Two leaning legs carry the turning beam of a crane-hung slab lifter. Low down between them sits this cross member, which keeps them apart and carries the operator's handle.

- Heights count from the beam's axis, x from the lifter's middle.
- Legs: 25 mm deep, their inner sides 402 mm apart at height 92 mm and closing upward by 8° each.
- Two handle sockets, 75 mm wide and 50 mm high, butt on the front face at x = ±165 mm, height 92 mm.
- Handle load: 250 N down, 1246 mm in front of the axis. This twists the member with 311 N m, half toward each leg.
- The hanging load presses the legs together with about 1.0 kN.
- Crank hubs on the beam sweep a radius of 51 mm below it.
- The whole lifter may weigh 130 kg, so weight counts.
- Used in water and slurry; 150 a year.

This member is twisted more than it is pressed, so I chose a closed section: S355 tube, 50 x 25 mm with a 3 mm wall. Half the handle's moment, 156 N m, on a mean enclosed area of 22 x 47 mm gives 25 MPa of shear. The 1.0 kN push adds under 3 MPa. A solid bar of the same outline would weigh 3.9 kg instead of 1.3.

The 25 mm depth lies flush with the legs. The 50 mm height puts the top and bottom walls in line with those of the sockets, which push and pull there when the handle is loaded. The underside stays 67 mm above the beam's axis, 16 mm clear of the crank hubs.

The tube is sawn with an 8° mitre at each end, so it is 409 mm long below and 395 mm above. Welding closes both ends. A 5 mm hole in the middle of the lower wall lets the hot air out, which would otherwise blow through the last of the weld.

The model, in CadQuery:

```python
"""Cross tube.

The origin is the tube's middle, 92 mm above the beam's axis.
AXIS_Z, LEG_FOOT_Z, CROSS_Z and the heights in leg_x count from a level 116 mm below that axis.
"""

from math import cos, radians, tan
import cadquery as cq

AXIS_Z = 116
COLLAR_FLAT = 43
LEG_W = 40
LEG_T = 25
LEG_LEAN = 8
LEG_FOOT_X = 228
LEG_FOOT_Z = AXIS_Z + COLLAR_FLAT
CROSS_H, CROSS_WALL, CROSS_R, CROSS_Z, VENT_D = 50, 3, 4.5, 208, 5
SIDES = (-1, 1)


def hollow_section(length, w, h, wall, r):
    outer = cq.Workplane("XY").box(length, w, h).edges("|X").fillet(r)
    inner = cq.Workplane("XY").box(length, w - 2 * wall, h - 2 * wall).edges("|X").fillet(r - wall)
    return outer.cut(inner)


def leg_x(z, edge=0):
    """The right leg's middle (0), inner (-1) or outer (1) edge at a height."""
    return LEG_FOOT_X - (z - LEG_FOOT_Z) * tan(radians(LEG_LEAN)) + edge * LEG_W / 2 / cos(radians(LEG_LEAN))


low, high = (leg_x(CROSS_Z + k * CROSS_H, -1) for k in SIDES)

# mitres
mitres = (
    cq.Workplane("XZ")
    .polyline([(-low, -CROSS_H), (low, -CROSS_H), (high, CROSS_H), (-high, CROSS_H)])
    .close()
    .extrude(LEG_T, both=True)
)
vent = cq.Workplane("XY").circle(VENT_D / 2).extrude(-CROSS_H)  # vent

result = (
    hollow_section(2 * low, LEG_T, CROSS_H, CROSS_WALL, CROSS_R)
    .intersect(mitres)
    .cut(vent)
)
```
